- Keeps rain out between a robot's removable lid and the fixed cowl in front of it.
- The cowl's rear lip overlaps the lid by 20 mm and is 110 mm wide. The gap between them is 2.7 mm.
- Datum: the lid's front edge. The lid's flat top begins 5 mm behind it, after a bend. In the middle 72 mm the lid is cut away for the first 10 mm, and that opening must stay covered.
- The lip's own rear edge is about 20 mm behind the datum.
- The cowl stands on two upright cheeks, each 10 mm wide, with 88 mm between them. Their rear faces lie 0.3 mm ahead of the datum.
- The part stays on the cowl when the lid slides out backward, and is rubbed each time.
- Sun, rain and mud. 40 a year.

Closed-cell EPDM foam suits this: it takes up the scatter of two bent sheets, soaks up no water and stands sunlight. From 4 mm sheet it is squeezed by 1.3 mm in the 2.7 mm gap, about a third, so it seals without lifting the cowl or gripping the lid.

The strip is 108 mm long, 1 mm short of the lip at each end, so no edge hangs out to be peeled off. It is 15 mm deep and starts at the lip's rear edge. That brings it forward to where the lid's bend begins, so beside the cut-out nearly all of it lies on flat metal. At the cut-out nearly 10 mm lies over the lid behind the opening.

It is a rectangle cut by laser, with 1 mm corners, and is glued under the lip.

The lid's rounded front slides under the foam, but the square edge of the cut-out would butt against a square rear edge each time the lid goes back in, 1.3 mm deep and 72 mm wide, and would tear or peel the strip. So the strip's lower rear edge is bevelled with a knife along the whole length, 2 mm high and 4 mm deep. That edge clears the lid by 0.7 mm, and about 8 mm still bears on the lid behind the opening.

Ahead of the strip 5 mm stays empty, and at both ends rain could run in there, between lid and cheek, to the cut-out. A deeper strip wouldn't fill it, as lid and cowl bend away from each other there. So a 10 mm length of round EPDM foam cord, 6 mm thick, is glued against the strip's front edge at each end, over the cheek's whole width. It is squeezed by 1 mm between strip and cheek, and the lid's rounded front presses it up against the cowl.

The part in CadQuery (millimetres):

```python
"""Cowl gasket.

Y points forward from the robot's middle, and the lid's front edge lies at y = 111.7. The face at z = 0 bears on the lid.
"""

import cadquery as cq

GASKET_T = 4
BEVEL = (4, 2)  # depth, height; the square edge of the lid's cut-out slides in under it
CORD_D, CORD_SUNK = 6, 0.5  # foam cord that closes the 5 between strip and cheek; it is pressed this far into the strip's edge as it is glued
CHEEK_X = 44
CHEEK_T = 10
COWL_YS = (112, 260)

COWL_X = CHEEK_X + CHEEK_T
REAR, FRONT = COWL_YS[0] - 20, COWL_YS[0] - 5

gasket = (
    cq.Workplane("XY", origin=(0, REAR, 0))
    .box(2 * COWL_X, FRONT - REAR, GASKET_T, centered=(True, False, False))
    .edges("|Z")
    .fillet(1)
)

# The bevel's cutter runs on past the rear edge and both ends
bevel = (
    cq.Workplane("YZ")
    .polyline([(REAR - BEVEL[0], 0), (REAR + BEVEL[0], 0), (REAR - BEVEL[0], 2 * BEVEL[1])])
    .close()
    .extrude(COWL_X + 1, both=True)
)
gasket = gasket.cut(bevel)

for x in (-COWL_X, CHEEK_X):  # a length of cord behind each cheek
    cord = (
        cq.Workplane("YZ", origin=(x, 0, 0))
        .moveTo(FRONT + CORD_D / 2 - CORD_SUNK, GASKET_T - CORD_D / 2)
        .circle(CORD_D / 2)
        .extrude(CHEEK_T)
    )
    gasket = gasket.union(cord)

result = gasket
```
